- Holds a motor's shaft when two flat steel faces clamp it. Required: 3.92 N m, dry, at standstill.
- Clamping force: 302 N.
- Datum: the fixed plate's friction face at z = 0, z toward the moving armature.
- Fixed plate: bore 40 mm, outside 72 mm, 2.3 mm thick. Armature: bore 18 mm, outside 72 mm.
- Three posts between them reach in to 29.75 mm from the axis.
- Hub: a 24 mm square with corners of radius 2.5, full size from z = -10 to 1.5, then a tapered nose to z = 2.5. The disc slides on it, and is fitted from the nose.
- With the brake open, the faces stand 0.2 mm further apart than the disc is thick.
- One a motor, 20,000 a year.

The whole disc is hot-pressed from a resin-bonded lining, so nothing has to be glued on. Its static friction on dry steel is 0.4.

The linings are rings from 50 to 58 mm, as far out as the posts allow with some room. At a mean radius of 27 mm, two faces hold 302 x 0.4 x 2 x 0.027 = 6.5 N m, and 3.92 N m down to a friction of 0.24. The pressure is 302 / 679 = 0.44 MPa.

Inside the rings the web is 0.3 mm lower on each side, so only the linings touch. The disc is 3 mm thick, and both linings are faced, since that thickness sets the air gap.

The hub's full square ends at z = 1.5. A 38 mm boss runs 3 mm forward, through the plate's bore, and raises the engagement from 1.2 mm at most to 3.7 mm. A 0.8 mm bevel round the hole finds the hub's nose.

CAD program (CadQuery, mm):

```python
"""Friction disc."""

import cadquery as cq

DISC_T = 3
DISC_D, LINING_ID, DISC_WEB, DISC_BOSS_D, DISC_BOSS_L = 58, 50, 2.4, 38, 3  # holds 6.5 N m at the lining's friction of 0.4, and the 3.92 asked down to 0.24
HUB = dict(af=24, r=2.5, play=0.14)
DISC_LEAD_IN = 0.8


def about_axis(profile):
    """An open profile, closed along the axis."""
    return cq.Workplane("XZ").polyline([(0, profile[0][1]), *profile, (0, profile[-1][1])]).close()


def hub_square(grow=0):
    side = HUB["af"] + 2 * grow
    return cq.Sketch().rect(side, side, angle=45).vertices().fillet(HUB["r"] + grow).reset()


stock = 0

web, r, lining, boss = (DISC_T - DISC_WEB) / 2, DISC_D / 2, LINING_ID / 2, DISC_BOSS_D / 2
disc = about_axis([
    (boss - 0.2, -DISC_BOSS_L), (boss, web), (lining - 0.5, web), (lining + stock, -stock), (r - 0.1, -stock), (r, DISC_T / 2),
    (r - 0.1, DISC_T + stock), (lining + stock, DISC_T + stock), (lining - 0.5, DISC_T - web),
]).revolve(360, (0, 0, 0), (0, 1, 0))

bore = cq.Workplane("XY").placeSketch(hub_square(HUB["play"] / 2)).extrude(DISC_T + DISC_BOSS_L, both=True)
lead_in = (
    cq.Workplane("XY", origin=(0, 0, -DISC_BOSS_L))
    .placeSketch(hub_square(HUB["play"] / 2 + DISC_LEAD_IN))
    .extrude(DISC_LEAD_IN, taper=45)
)

result = disc.cut(bore).cut(lead_in)
```
